Three outgoing cables leave a 400 A fuse switch downward at 67 mm centres, and this part closes the housing round them and in front of their terminals to IP20 from the front; it must come off, 22 mm down and then forward, with the cables connected. Down from the links' middle and forward from the busbars' face, the 210 mm wide housing ends 130 down (127 beyond 67 forward), its 2.5 mm floor starts 24.5 forward, with 3.1 mm phase walls on it 33.5 either side of the middle and a wall behind it that reaches 122.3 down, its terminal screws reach up to 90.2 forward, its hinge cheeks stand 191 mm apart at the front, 93 forward, and a shroud, 91 to 93 forward, ends 87 down, with two windows, 8.6 mm wide and 44 either side of the middle, to hook into 71 down. Bare conductors up to 23 mm across lie on beds 32 forward; insulated cores need 19 mm up to 120 mm² and 31 mm up to 300 mm², and a 34 x 13 mm marker holder and a rating label go on the front; 20,000 a year.

The cover is a shallow cap over the housing's end with an apron in front of the terminals. PA6-GF30 V0 is stiff at walls of 2.2 to 2.6 mm and bends enough for the two latches, which run under the shroud and hook into its windows.

Each cable has a break-out in two sizes, 19 and 31 mm wide. The larger is centred 44 mm forward, since a 23 mm conductor on its bed has its middle at 32 + 11.5 = 43.5 mm. Both are open to the back, because the cover could not otherwise come forward past a connected cable. Behind the cable the way therefore stays open, up to 31 mm wide, and a finger can enter there from below; IP20 holds from the front only. Slits 1.5 mm wide outline them, and five bridges hold each piece until the fitter breaks it out.

Ribs lie before and behind the housing's floor with 0.1 mm of play and fix the cover's depth. The apron is 190 mm wide and fits between the hinge cheeks. On it are a recess with two slots for the marker holder, a field of 52 x 28.5 mm for the label, and a drill point for a seal.

The part in CadQuery (millimetres):

```python
"""Bottom cover. Drawn upside down: y runs down from the links' middle, z forward from the busbars' face, and x to the left as seen from the front."""

from math import radians, tan
import cadquery as cq

SIDES = (-1, 1)
DRAFT, WALL, PLAY = 0.6, 2.5, 0.2
HALF, PITCH, MID = 105, 67, 137
POLES = (-PITCH, 0, PITCH)
RIM = 93
END = 130
END_STEP = 127
END_STEP_Z = 67
LOW_FLOOR = 24.5
REAR_Y = 121
SHROUD_Z = 91
SHROUD_Y = (39.6, 87)
LATCH_X, LATCH_Y, LATCH_W = 44, 71, 8
BOTTOM_END = (132.5, MID)
END_LEDGE = 72
END_WALL = 2.2
APRON_X = 95.1
CABLE_WAYS, SLIT = ((31, 44), (19, 39)), 1.5  # width and centre for cores to 300 and to 120 mm2
MARKER, MARKER_AT, MARKER_LEG_Y, MARKER_LEG_W = (34, 13), (76.5, 114), 3.5, 4
FRONT = 127


def pad(xs, ys, zs, along="z", draft=DRAFT):
    """A drafted block. Its sizes hold at the first value along z (or y), and it tapers toward the second."""
    start, end = zs if along == "z" else ys
    if along == "z":
        plane, across = cq.Plane((sum(xs) / 2, sum(ys) / 2, start), (1, 0, 0), (0, 0, end - start)), ys
    else:
        plane, across = cq.Plane((sum(xs) / 2, start, sum(zs) / 2), (1, 0, 0), (0, end - start, 0)), zs
    return cq.Workplane(plane).rect(abs(xs[1] - xs[0]), abs(across[1] - across[0])).extrude(abs(end - start), taper=draft)


def block(xs, ys, zs):
    return pad(xs, ys, zs, draft=0)


def about(middle, width):
    return middle - width / 2, middle + width / 2


def break_outs():
    """Cable ways of two sizes, open to the back so that the cover goes on over connected cables; each hangs on five bridges. In (x, z)"""
    slits = cq.Sketch().push([(x, 0) for x in POLES])
    for width, z in CABLE_WAYS:
        slits = slits.slot(2 * z, width, angle=90).slot(2 * z, width - 2 * SLIT, angle=90, mode="s")
    slits = slits.rect(2, 2 * RIM, mode="s")
    return slits.reset().push([(x, z) for x in POLES for z in (10, 32)]).rect(PITCH / 2, 2, mode="s").reset()


def end_cover(heights, apron_x, openings):
    """Stepped cap, apron and latches, with the openings cut through the end wall."""
    ledge, top = heights
    room = pad(about(0, 2 * (HALF - 2.4)), (END_STEP, top - END_WALL), (2.4, RIM - 2.6), "y")
    room = room.cut(pad((-MID, MID), (top, ledge - END_WALL), (END_LEDGE - 2.4, FRONT), "y"))
    part = (
        pad((-HALF, HALF), (END_STEP, top), (0, RIM), "y")
        .cut(room)
        .cut(pad((-MID, MID), (top, ledge), (END_LEDGE, FRONT), "y"))
        .cut(block((-MID, MID), (END_STEP, END), (-1, END_STEP_Z + PLAY)))
        .union(pad((-apron_x, apron_x), (END_STEP, SHROUD_Y[1] + PLAY), (RIM - 2.6, RIM), "y"))
    )
    under = SHROUD_Z - 0.1
    latch = (
        cq.Workplane("ZY")
        .polyline([
            (under - 2.2, ledge - 1), (under - 1.5, LATCH_Y - 3.6), (under - 0.4, LATCH_Y - 3.6), (under + 1.4, LATCH_Y - 0.8),
            (under + 1.4, LATCH_Y - 0.1), (under, LATCH_Y - 0.1), (under, ledge - 1),
        ])
        .close()
        .extrude(HALF, both=True)
    )
    for s in SIDES:
        part = part.union(latch.intersect(pad(about(s * LATCH_X, LATCH_W + 1.2), (ledge, LATCH_Y - 5), (END_LEDGE, FRONT), "y")))
    return part.cut(cq.Workplane("XZ", origin=(0, top, 0)).placeSketch(openings).extrude(END_WALL))


def floor_ribs(part, top, floor):
    """Ribs before the housing's floor, between its phase walls, and ribs behind the floor"""
    tip = REAR_Y + 2
    lean = (top - END_WALL - END) * tan(radians(DRAFT))
    for s in SIDES:
        part = part.union(
            pad((s * 19, s * (PITCH / 2 - 1.7 + lean)), (top - END_WALL, tip), (floor + WALL + 0.1 - lean, floor + WALL + 1.7 + lean), "y")
        ).union(pad((s * 36, s * 49), (top - END_WALL, tip), (floor - 1.7 - lean, floor - 0.1 + lean), "y"))
    return part


x, y = MARKER_AT
part = end_cover(BOTTOM_END, APRON_X, break_outs())
for pole in POLES:  # the back lip is open at the cable ways
    part = part.cut(pad(about(pole, CABLE_WAYS[0][0] + 1), (END - 1, BOTTOM_END[1] - END_WALL), (-1, 3), "y"))
part = floor_ribs(part, BOTTOM_END[1], LOW_FLOOR)
part = part.cut(block(about(x, MARKER[0] + 2), about(y, MARKER[1] + 1), (RIM - 1.1, RIM)))
for s in SIDES:
    part = part.cut(block(about(x + s * (MARKER[0] / 2 - 0.8), 1.8), about(y + MARKER_LEG_Y, MARKER_LEG_W + 0.3), (RIM, RIM - 3)))
part = part.cut(block((-94, -42), (97, 125.5), (RIM - 0.5, RIM)))  # field for the rating label
drill_point = cq.Workplane(cq.Plane((0, 117.5, RIM), (1, 0, 0), (0, 0, -1))).circle(6 / 2).extrude(1, taper=65)
part = part.cut(drill_point)  # drill point for a seal

result = part
```
